- Holds a notched slider at its setting until a thumb frees it. Datum: x along the wall, z up from the table.
- Wall: acrylic, 4 mm thick, lower edge at z 10, with a slot from x 9.5 to 15.95 and up from z 25.85. Above z 48 the slot widens for the hook and the spring, to x 4.85 at most, and a relief of 4 mm radius in its lower corner reaches x 19.95. The latch works on its outer face.
- Slider: 6 mm thick, x 9.65 to 15.65, lower edge at z 26. Its notches are 2.4 mm wide and 3.5 mm deep.
- A fixed hook, x 5.5 to 9.5, comes out through the wall with its neck at z 48 to 58. It leaves 6.45 mm for wall and latch together.
- A spring, 4.3 mm across, stands on that hook at x 7.2, from z 57 to 76, and pushes up with 8 N. A 3 mm pin inside it ends at z 70.
- Each breath presses the latch against the wall with 223 N (335 N at most). A pull on the slider's ring pushes it off the wall.
- Free travel: 3.5 mm down. 100 a year.

The latch must be thin enough for a 2.4 mm notch and bear 223 N at every breath, so it is 2 mm stainless sheet, laser-cut and bent.

It is a gate round the slider. Its sill stands at z 28, 2 mm into the notch; pressed down 3.5 mm, it clears the slider by 1.5 mm. Reliefs of 1.5 mm radius at both ends of the sill keep cracks from starting there. I estimate 230 MPa at the worst corner, to be tested.

The window's upper edge takes the spring. A small nub reaches down inside the coil and meets the pin after 3.5 mm, which ends the travel.

The top is bent outward into a thumb pad, 18 mm wide. At the bottom a lip is hemmed round the wall's lower edge, so a pull on the ring cannot lift the latch away. It has 0.7 mm of play round the wall, as sheet and hem both vary. Pressed down, it still clears the table by 1.6 mm.

The model, in build123d:

```python
"""Latch. A gate round the slider: its sill stands in a notch until a thumb presses the pad. The lip reaches round the side plate's lower edge and takes a pull on the ring. Here y is the height above the table, and z points out from the wall, with z = 0 on the latch's inner face."""

from build123d import *

SHEET = 4  # the acrylic wall, not the latch: set to the wall as measured, and window and lip follow
PLAY = 0.15  # on each side of a tab in its slot
CROSS_X = 5.5  # where the hook begins
ARCH = 10
EAR_R = 10
LOW_EAR_Z = 48
MOTOR_Z = 45
SLIDER_T = 6
SLIDER_H = 38
SLIDER_X = CROSS_X + SHEET + PLAY
MOTOR_X = SLIDER_X + SLIDER_T  # the slider's far face
LATCH_T, LATCH_LEFT, LATCH_RIGHT, LATCH_BOTTOM, LATCH_TOP = 2, 1.5, 21, 19, 81  # steel with a thumb pad and a lip, as a clear gate would crack
PAD_LEFT, PAD_RIGHT, PAD_BEND_Z, PAD_BEND_R, PAD_FLAT = 12, 30, 82, 2, 12
LIP_PLAY = 0.7  # round the side plate: the hem and the sheet may stray 0.6 together
LIP_LEFT, LIP_BEND_Z, LIP_BEND_R, LIP_FLAT = 10, ARCH - 0.5, (SHEET + LIP_PLAY) / 2, 10
LATCH_BITE, LATCH_TRAVEL = 2, 3.5
SPRING_D = 4.3
SPRING_FITTED = 19
SPRING_X = 7.2
SPRING_SEAT = 2
GUIDE_L = 13
GUIDE_HEAD = 1
SEAT_Z = LOW_EAR_Z + EAR_R - SPRING_SEAT
SPRING_Z = SEAT_Z + GUIDE_HEAD
SPRING_WALL = SPRING_X - SPRING_D / 2 - 0.2
SLOT_LEFT = SLIDER_X - PLAY
SLOT_RIGHT = MOTOR_X + 2 * PLAY
SILL_RELIEF_R = 1.5


def outline(*corners):
    """A polygon; a corner with a third number is rounded by that radius."""
    with BuildSketch() as sketch:
        with BuildLine():
            Polyline(*[c[:2] for c in corners], close=True)
        make_face()
        for x, y, r in (c for c in corners if len(c) == 3):
            fillet(sketch.vertices().sort_by_distance((x, y, 0))[0], r)
    return sketch.sketch


def latch_gate(pad_end, lip_end, corner=()):
    """The latch in the flat, with the pad's tab and the lip's tab drawn to these heights."""
    left, right, sill = SLOT_LEFT, SLOT_RIGHT, MOTOR_Z - SLIDER_H / 2 + LATCH_BITE
    roof, nub = SPRING_Z + SPRING_FITTED, SPRING_Z + GUIDE_L + LATCH_TRAVEL
    gusset = roof - (PAD_RIGHT - LATCH_RIGHT)
    with BuildSketch() as sketch:
        add(outline((LATCH_LEFT, LATCH_BOTTOM, 3), (LIP_LEFT, LATCH_BOTTOM, 2), (LIP_LEFT, lip_end, *corner), (LATCH_RIGHT, lip_end, *corner), (LATCH_RIGHT, gusset, 3), (PAD_RIGHT, roof, 3),
                    (PAD_RIGHT, pad_end, *corner), (PAD_LEFT, pad_end, *corner), (PAD_LEFT, LATCH_TOP, 0.5), (LATCH_LEFT, LATCH_TOP, 3)))
        add(outline((left, sill), (right, sill), (right, roof, 1), (SPRING_X + 1.1, roof), (SPRING_X + 1.1, nub, 0.5), (SPRING_X - 1.1, nub, 0.5), (SPRING_X - 1.1, roof),
                    (SPRING_WALL, roof), (SPRING_WALL, LOW_EAR_Z), (left, LOW_EAR_Z)), mode=Mode.SUBTRACT)
        with Locations(((left + right) / 2, sill + SILL_RELIEF_R)):
            SlotCenterToCenter(right - left, 2 * SILL_RELIEF_R, mode=Mode.SUBTRACT)
    return sketch.sketch


pad_top, pad_from, lip_z = PAD_BEND_Z + PAD_BEND_R + LATCH_T, LATCH_T + PAD_BEND_R, -2 * LIP_BEND_R
with BuildPart() as part:
    extrude(latch_gate(PAD_BEND_Z, LIP_BEND_Z), amount=LATCH_T, dir=(0, 0, 1))
    ends = part.faces().filter_by(Axis.Y).sort_by(Axis.Y)
    revolve(ends[-1], Axis((0, PAD_BEND_Z, pad_from), (1, 0, 0)), 90)
    revolve(ends[0], Axis((0, LIP_BEND_Z, -LIP_BEND_R), (1, 0, 0)), 180)
    with BuildSketch(Plane.XZ.offset(-pad_top)):
        add(outline((PAD_LEFT, pad_from), (PAD_RIGHT, pad_from), (PAD_RIGHT, pad_from + PAD_FLAT, 3), (PAD_LEFT, pad_from + PAD_FLAT, 3)))
    extrude(amount=LATCH_T)
    with BuildSketch(Plane.XY.offset(lip_z)):
        add(outline((LIP_LEFT, LIP_BEND_Z), (LATCH_RIGHT, LIP_BEND_Z), (LATCH_RIGHT, LIP_BEND_Z + LIP_FLAT, 3), (LIP_LEFT, LIP_BEND_Z + LIP_FLAT, 3)))
    extrude(amount=-LATCH_T)

result = part.part
```
